We need the link between the red opening button and the trip shaft of a circuit breaker. All depths are behind the front cover's face, on the button's axis. The plastic button has a 4.95 mm bore running from depth 2 to 8, closed at the front. A steel guide plate, 3 mm thick, has its front face at 20 and a 5.2 mm hole. The trip shaft's flat lever waits at 87. Pressing moves everything 8 mm to the rear.

A spring of 13 mm outside diameter and 1.1 mm wire sits round this part, between plate and button. It pushes forward with 13 N at rest, and this part must stop that movement at the plate's rear face. Button and spring are put on first and the whole goes in from the front, so whatever stops it is added afterwards. Allow for a 50 N push. Dry indoor air; 3,000 a year.

A straight push over 85 mm needs only a plain rod, so I cut it from 5 mm bright free-cutting steel bar and zinc plate it. It runs from depth 2 to 87: the front end bottoms in the button and the rear end just meets the trip lever at rest. The 5 mm diameter is a press fit in the 4.95 bore and slides in the 5.2 guide hole.

To stop the spring's push, a groove 4 mm in diameter and 0.75 wide starts 21 mm from the front end, level with the plate's rear face. A standard 4 mm E-clip snaps in there after the rod has passed the plate. Its 9 mm outside diameter can't follow through the hole. At the groove, 50 N over 12.6 mm² is 4 MPa, so strength decides nothing. Both ends are chamfered 0.3 mm to start in their holes.

CAD program (FreeCAD, mm):

```python
"""Open rod."""

import FreeCAD as App
import Part
from FreeCAD import Vector

E_CLIP = {4: (9, 0.7), 6: (12, 0.7), 8: (16, 1), 9: (18.5, 1.1), 12: (23, 1.3)}  # DIN 6799, groove: outside, thickness
FACE_PLATE_Y = 20
FACE_PLATE_T = 3
TRIP_AXIS = (80, 313)
PADDLE_LEG = 7


def turned(start, *steps, edge=0.3):
    """A turned body along the Y axis from start; each step is (diameter, where it ends). Both ends are chamfered."""
    corners, position = [], start
    for d, end in steps:
        corners += [(position, d / 2), (end, d / 2)]
        position = end
    first, last = corners[0][1], corners[-1][1]
    corners = [(start, first - edge), (start + edge, first), *corners[1:-1], (position - edge, last), (position, last - edge)]
    points = [Vector(0, a, r) for a, r in [(start, 0), *corners, (position, 0)]]
    section = Part.Face(Part.makePolygon(points + [points[0]]))
    return section.revolve(Vector(0, 0, 0), Vector(0, 1, 0), 360)


def groove(d, clip, face, way=1):
    """The two steps of a shaft of diameter d that end in an E-clip's groove, which runs from face that way."""
    low, high = sorted((face, face + way * (E_CLIP[clip][1] + 0.05)))
    return (d, low), (clip, high)


end = TRIP_AXIS[0] + PADDLE_LEG

rod = turned(2, *groove(5, 4, FACE_PLATE_Y + FACE_PLATE_T), (5, end))

result = rod
Part.show(result)
```
